This cover closes the body of a vacuum gate valve and carries its whole mechanism, which is drawn out with it for service. Datum: joint face and middle of the body's opening; y across, z through the thin way, depth away from the body.

- Body: opening 60.5 x 21.4 mm. M5 bolts reach 7 mm past the joint at (±29.5, ±21), (0, ±21), (±39.5, ±9.5).
- Copper gasket 1.5 mm thick, 70.3 x 31.2 mm outside, half sunk in the body, where a ridge bites it 0.25 mm.
- Stem, 12 mm, at y −2.5. Its 35 mm disc stands at depth 10 when closed, and needs 1 mm before it for overrun; a 40 mm tube round it ends at depth 11.
- Pivot block, 4 x 12 mm, at y −20. Folded links reach depth 3.2, and an ear follows the stem to 12.4.
- Four M4 rods behind, ±16.5 and ±19.5 from the stem, 217 N each.
- Height under 50.8 mm; refits one way only.
- 1e-11 mbar.

The height limit rules out a round flange, so this is a rectangle of 88 x 50.3 x 12 mm, milled from 304L plate that welds to tube and pivot block.

A 1 mm well holds the gasket's other half. Its wedge ridge stops 0.5 mm below the face, so it bites 0.25 mm when the flanges meet and can't be knocked on a bench.

A pocket 6 mm deep takes the folded links, and a 20 mm throat passes stem and ear. A slot 1 mm deeper squares the pivot block and runs into the throat, which vents its foot. From behind, a 40.1 mm step seats the tube and a 36 mm one clears the disc.

Eight bolt holes go through. The two at y = 0 are blind, because they would break into the tube's seam. Two dowel holes, both on one long side, fix the place and allow one way round.

CAD program (CadQuery, mm):

```python
"""Bonnet flange. Its x, y and z are the brief's y, z and depth."""

import cadquery as cq

EDGE = 0.4
ROOM_W = 59.5
ROOM_H = 20.4
FLANGE_W, FLANGE_H, FLANGE_T, FLANGE_R = 88, 50.3, 12, 4
BOLT_Y, BOLT_Z, END_BOLT_Y, END_BOLT_Z = 29.5, 21, 39.5, 9.5
BOLTS = [(i * BOLT_Y, j * BOLT_Z) for j in (1, -1) for i in (-j, 0, j)] + [(i * END_BOLT_Y, j * END_BOLT_Z) for i in (-1, 1) for j in (i, -i)]
BLIND_BOLTS, BLIND_TAP = [(y, z) for y, z in BOLTS if not y], (4.2, 8.25, 9.5)  # these two stop short of the bonnet tube's seam
OPEN_BOLTS = [bolt for bolt in BOLTS if bolt not in BLIND_BOLTS]
MOUTH_OUT, MOUTH_R, WELL_OUT, WELL_DEPTH, RIDGE_OUT, RIDGE_W, RIDGE_DEPTH = 0.5, 3, 5.6, 1, 2.3, 0.2, 0.5
RIDGE_H = WELL_DEPTH - RIDGE_DEPTH
RIDGE_FEET = RIDGE_OUT - RIDGE_W / 2 - RIDGE_H, RIDGE_OUT + RIDGE_W / 2 + RIDGE_H
KEYS = [(-39, 19.5), (39, 19.5)]
KEY_SEAT = 3.98
KEY_DEPTH = 7
POCKET_DEPTH, THROAT_D, TUBE_X, DISC_PLAY = 6, 20, 11, 0.5
STEM_Y = -2.5
TIES = [(i * 16.5, j * 19.5) for j in (-1, 1) for i in (-1, 1)]
TIE_TAP = (3.3, 7, 9)  # drill, depth of thread, depth of hole
TUBE_D = 40
DISC_X = 10
BELLOWS_D = 35
OVERRUN = 1  # room before the disc, as the air takes up the links' play at the closed stop
DISC_ROOM_D, DISC_ROOM_X = BELLOWS_D + 2 * DISC_PLAY, DISC_X - OVERRUN
THICK = 4
SIDE_PLAY = 0.1
ANCHOR_Y = -20
ANCHOR_W, ANCHOR_SINK = 12, 1


def turned(*corners):
    """A solid of revolution about z, from (diameter, z) corners."""
    return (
        cq.Workplane("XZ")
        .polyline([(d / 2, z) for d, z in corners])
        .close()
        .revolve(360, (0, 0, 0), (0, 1, 0))
    )


def tapped(d, sizes):
    """The room of a blind tapped hole under z = 0."""
    drill, thread, depth = sizes
    return turned((0, 0), (0, -depth - 0.18 * drill), (drill, -depth), (drill, -thread), (d, -thread), (d, 0))


def reamed(d, depth):
    """The room of a blind reamed hole under z = 0."""
    return tapped(d, (round(d - 0.2, 1), depth - 0.6, depth))


def opening(out):
    """Width, height and corner radius of a line round the case's room."""
    return ROOM_W + 2 * out, ROOM_H + 2 * out, MOUTH_R - MOUTH_OUT + out


def rounded(width, height, radius):
    """A rectangle with rounded corners."""
    return cq.Sketch().rect(width, height).vertices().fillet(radius)


def ridge():
    """A wedge with 45 degree flanks, as it stands in its well."""
    outer = (
        cq.Workplane("XY", origin=(0, 0, WELL_DEPTH))
        .placeSketch(rounded(*opening(RIDGE_FEET[1])))
        .extrude(-RIDGE_H, taper=45)
    )
    inner = (
        cq.Workplane("XY", origin=(0, 0, RIDGE_DEPTH))
        .placeSketch(rounded(*opening(RIDGE_OUT - RIDGE_W / 2)))
        .extrude(RIDGE_H, taper=45)
    )
    return outer.cut(inner)


def joint_flange():
    """What both halves of the bonnet joint share. The sealing face is z = 0."""
    well = cq.Workplane("XY").placeSketch(rounded(*opening(WELL_OUT))).extrude(WELL_DEPTH)
    return (
        cq.Workplane("XY")
        .placeSketch(rounded(FLANGE_W, FLANGE_H, FLANGE_R))
        .extrude(FLANGE_T)
        .faces("|Z")
        .edges()
        .chamfer(EDGE / 2)
        .cut(well)
        .union(ridge())
    )


ANCHOR_SLOT = ANCHOR_W + 2 * THICK, THICK + SIDE_PLAY, ANCHOR_Y + THICK / 2 - SIDE_PLAY  # length, width, middle

pocket = cq.Workplane("XY").placeSketch(rounded(*opening(MOUTH_OUT))).extrude(POCKET_DEPTH)
# squares the anchor boss, and vents its foot into the throat
anchor_slot = (
    cq.Workplane("XY", origin=(ANCHOR_SLOT[2], 0, 0))
    .slot2D(*ANCHOR_SLOT[:2])
    .extrude(POCKET_DEPTH + ANCHOR_SINK)
)
bolt_holes = cq.Workplane("XY").pushPoints(OPEN_BOLTS).circle(5 / 2).extrude(FLANGE_T)

result = joint_flange().cut(pocket).cut(anchor_slot).cut(bolt_holes)

blind_hole = tapped(5, BLIND_TAP).rotate((0, 0, 0), (1, 0, 0), 180)
for x, y in BLIND_BOLTS:
    result = result.cut(blind_hole.translate((x, y, 0)))

key_hole = reamed(KEY_SEAT, KEY_DEPTH).rotate((0, 0, 0), (1, 0, 0), 180)
for x, y in KEYS:
    result = result.cut(key_hole.translate((x, y, 0)))

# the tube is welded from inside, to the step between
for d, floor in (THROAT_D, 0), (TUBE_D + SIDE_PLAY, TUBE_X), (DISC_ROOM_D, DISC_ROOM_X):
    result = result.cut(
        cq.Workplane("XY", origin=(STEM_Y, 0, floor)).circle(d / 2).extrude(FLANGE_T - floor)
    )

tie_hole = tapped(4, TIE_TAP)
for x, y in TIES:
    result = result.cut(tie_hole.translate((STEM_Y + x, y, FLANGE_T)))
```
